- Job: upright member of a daybed's framed end; it joins a panel's side edge to a corner post.
- Datum: the post's flat face, 42 mm wide, against which the stile stands along its length.
- Panel: 9 mm thick, 454 mm high, its edge 40.5 mm from the datum, centred on the frame's thickness.
- Top and bottom rails: 25 mm thick, inner edges 435 mm apart, each with a central groove 9.3 mm wide and 10 mm deep that is open to the stile.
- Load: someone leaning on the panel with 500 N, half of it on this edge. The seat's load goes down the posts.
- Indoors, 30 to 70 % humidity, visible from both sides.
- 8,000 a year.

The rails already have a groove, so the stile uses it: a stub tenon at each end, 9 mm thick and 9.5 mm long, leaves 0.5 mm at the groove's bottom and needs no separate mortise.

The stile is beech, 50 x 25 mm, flush with the rails. Its own panel groove is 10 mm deep and 9.3 mm wide and runs right through the ends, which trims the tenons to 40 mm wide. A disc cutter on the router can therefore run straight out at both ends.

The groove's lips are 7.85 mm thick. With 250 N along the edge, acting at most 10 mm out, they see 250 x 10 / (435 x 7.85² / 6) = 0.6 MPa, which is low even across the grain. Long edges are rounded to 1.5 mm.

The model, in CadQuery:

```python
"""End stile, lying flat: its length is along x, the post's face is at y = -25 and the panel's groove is in the +y edge."""

import cadquery as cq

EASE = 1.5  # radius on long edges
RAIL_BOTTOM = 305
SHOULDER = 840
FRAME_W, FRAME_T = 50, 25
FRAME_H = SHOULDER - RAIL_BOTTOM
STILE_L = FRAME_H - 2 * FRAME_W
PANEL_T, GROOVE_DEPTH, FIT, END_PLAY = 9, 10, 0.3, 0.5
GROOVE_W = PANEL_T + FIT


def board(length, width, height):
    """A planed board along x, with eased edges."""
    return cq.Workplane("XY").box(length, width, height).edges("|X").fillet(EASE)


length = STILE_L
tenon_l = GROOVE_DEPTH - END_PLAY
set_in = 0

tenons = (
    cq.Workplane("XY")
    .center(0, set_in / 2)
    .box(length + 2 * tenon_l, FRAME_W - set_in, PANEL_T)
)
groove = (
    cq.Workplane("XY")
    .center(0, (FRAME_W - GROOVE_DEPTH) / 2)
    .box(length + 2 * tenon_l, GROOVE_DEPTH, GROOVE_W)
)

result = board(length, FRAME_W, FRAME_T).union(tenons).cut(groove)
```
